- Three small mower blades swing on this part, which turns at 2,400 rpm.
- Datum: the plane of the blades' undersides, on the axis.
- Hub, above: a face 29 mm across at 12.5 mm, a 12 mm spigot 2.5 mm long below it, and three M4 threads on a 21 mm circle. A 12 mm washer and a screw head lie under the spigot, 4.7 mm high together.
- Blades: 35 x 18 x 0.6 mm with a 5.3 mm hole, pivoting at 82.5 mm radius, 120 degrees apart. Each must turn freely all the way round.
- Each hangs on an M4 screw, 8.8 mm long from the head, with a 5 mm shoulder 1.2 mm long. Users change them every few months.
- A guard covers the disc: nothing above 19 mm, or beyond 114 mm radius.
- Torque 0.165 N m; each blade pulls outward with 17 N. Stones, wet grass.
- One per mower, 60,000 a year.

The loads are small: 17 N at each pivot and 0.165 N m at the hub. Stones are the real test, so the disc is moulded in PA6-GF30, which is tough, and is light enough to brake quickly.

It is dished. The middle lies 10 mm above the blades, so the hub's washer and screw head end 5.3 mm above them, clear of the stubble. Further out the disc comes down to 2.2 mm. There 13 mm pads reach to 1.2 mm, level with the screws' shoulders, which leaves each 0.6 mm blade 0.6 mm of play.

Blades are changed often, and a thread cut in plastic would wear out. Each pivot has an 11 mm boss with a hole for a pressed brass M4 insert, and short ribs beside it.

The wall is about 2.5 mm. An upturned rim at 93 mm radius stiffens it and ends 7.2 mm up, well below the guard. The spigot centres the disc, and three 4.5 mm holes take its screws.

The part in CadQuery (millimetres):

```python
"""Blade disc."""

import math
import cadquery as cq

THIN = 2.5
DRAFT = 0.7
BLADES = 3
BLADE_R = 82.5
SHOULDER_L = 1.2
INSERT_D = 5.6
INSERT_L = 8.2
DISC_R = 93
DISC_Z = 10
HUB_PCD = 21
SPIGOT_D = 12
CUTTER_HUB_Z = DISC_Z + THIN


def tan(degrees):
    return math.tan(math.radians(degrees))


def turned(corners):
    """A solid of revolution about z from its section (r, z) or (r, z, radius)."""
    points = [c[:2] for c in corners]
    section = cq.Sketch().polygon(points + points[:1])
    for corner in corners:
        if len(corner) > 2:
            r, z, radius = corner
            section = section.reset().vertices(cq.selectors.NearestToPointSelector((r, z, 0))).fillet(radius)
    return cq.Workplane("XZ").placeSketch(section.reset()).revolve(360, (0, 0, 0), (0, 1, 0))


under = SHOULDER_L + 1
disc = turned([
    (SPIGOT_D / 2 + 0.1, DISC_Z),
    (38, DISC_Z, 30),
    (66, under, 30),
    (DISC_R, under, 1),
    (DISC_R - 0.05, under + 5),
    (DISC_R - 2.3, under + 5),
    (DISC_R - 2.5, under + THIN),
    (66.4, under + THIN, 27),
    (38.4, CUTTER_HUB_Z, 32),
    (SPIGOT_D / 2 + 0.1, CUTTER_HUB_Z),
])

# Blade mounts: a shoulder below the disc, a ribbed insert boss above it
shoulder_h = under + 0.5 - SHOULDER_L
shoulder = cq.Workplane(
    obj=cq.Solid.makeCone(13 / 2 - shoulder_h * tan(10), 13 / 2, shoulder_h, cq.Vector(BLADE_R, 0, SHOULDER_L))
)
boss = (
    cq.Workplane("XY", origin=(BLADE_R, 0, under + 1))
    .circle((INSERT_D + 5.4) / 2)
    .extrude(SHOULDER_L + INSERT_L + 2.5 - (under + 1), taper=DRAFT)
)
ribs = (
    cq.Workplane("XY", origin=(BLADE_R, 0, under + 1))
    .pushPoints([(0, 9), (0, -9)])
    .rect(2, 10)
    .extrude(5, taper=DRAFT)
)
mount = boss.union(ribs)
for k in range(BLADES):
    angle = k * 360 / BLADES
    disc = disc.union(shoulder.rotate((0, 0, 0), (0, 0, 1), angle))
    disc = disc.union(mount.rotate((0, 0, 0), (0, 0, 1), angle))

# Insert holes, blind from below
disc = disc.cut(
    cq.Workplane("XY", origin=(0, 0, SHOULDER_L - 0.1))
    .polarArray(BLADE_R, 0, 360, BLADES)
    .circle((INSERT_D - 0.05) / 2)
    .extrude(INSERT_L + 0.4)
)

# Hub screw holes
disc = disc.cut(
    cq.Workplane("XY", origin=(0, 0, DISC_Z - 1))
    .polarArray(HUB_PCD / 2, 60, 360, 3)
    .circle(4.5 / 2)
    .extrude(THIN + 2)
)

result = disc
```
